An aluminium piston of 49.2 mm must never touch its 50 mm anodised bore. Your part guides it. The piston has a groove for it, 46.7 mm across at its root and 10.3 mm wide; the part goes in over the piston's rim. In the groove's floor lie two loose magnet halves, 46 mm across and 5 mm wide, which your part must keep in place and not screen.

Side load is small, as bushes carry the rod at both ends and the customer guides the load. Speed is up to 800 mm/s, with grease from assembly only, at -20 to 70 °C. Air sealing is done elsewhere. Make it for 10,000 cylinders a year, one in each.

Acetal slides well on an anodised bore with little grease, is stiff enough to guide, and doesn't affect the magnet. The ring is injection moulded, complete with its gap.

It is 1.5 mm thick: 46.7 mm inside, to sit on the groove's root, and 49.7 mm outside. It stands 0.25 mm proud of the piston and has 0.15 mm to the bore, so it touches first. At 10 mm wide it has 0.3 mm of side play and covers both magnet halves.

The gap lets the ring spring open over the rim, and gives it room to grow. From 20 to 70 °C its 151 mm circumference grows by about 151 x 0.00011 x 50 = 0.8 mm, so the gap is 1.5 mm.

The mould parts round the middle of the ring, and both faces have 0.6 degrees of draft from there. This makes the ends about 0.1 mm smaller outside, a slight lead into the bore.

The model, in build123d:

```python
"""Wear ring."""

from math import radians, tan
from build123d import *

SIDE_DRAFT = 0.6
WEAR_D = 49.7
WEAR_GROOVE_D = 46.7
WEAR_W = 10
WEAR_GAP = 1.5


def slope(angle):
    return tan(radians(angle))


def section(*points):
    """A half section through (radius, z) points, to revolve about z."""
    with BuildSketch(Plane.XZ) as half:
        with BuildLine():
            Polyline(*points, close=True)
        make_face()
    return half.sketch


def both_ways(points):
    """(radius, z) points, followed by their mirror image in z = 0."""
    return [*points, *((r, -z) for r, z in reversed(points) if z)]


lean = WEAR_W / 2 * slope(SIDE_DRAFT)
with BuildPart() as ring:
    revolve(section(*both_ways([(WEAR_GROOVE_D / 2 + lean, WEAR_W / 2), (WEAR_D / 2 - lean, WEAR_W / 2), (WEAR_D / 2, 0)]),
                    (WEAR_GROOVE_D / 2, 0)), Axis.Z)
    with Locations((0, WEAR_D / 2)):
        Box(WEAR_GAP, WEAR_W, WEAR_W, mode=Mode.SUBTRACT)

result = ring.part
```
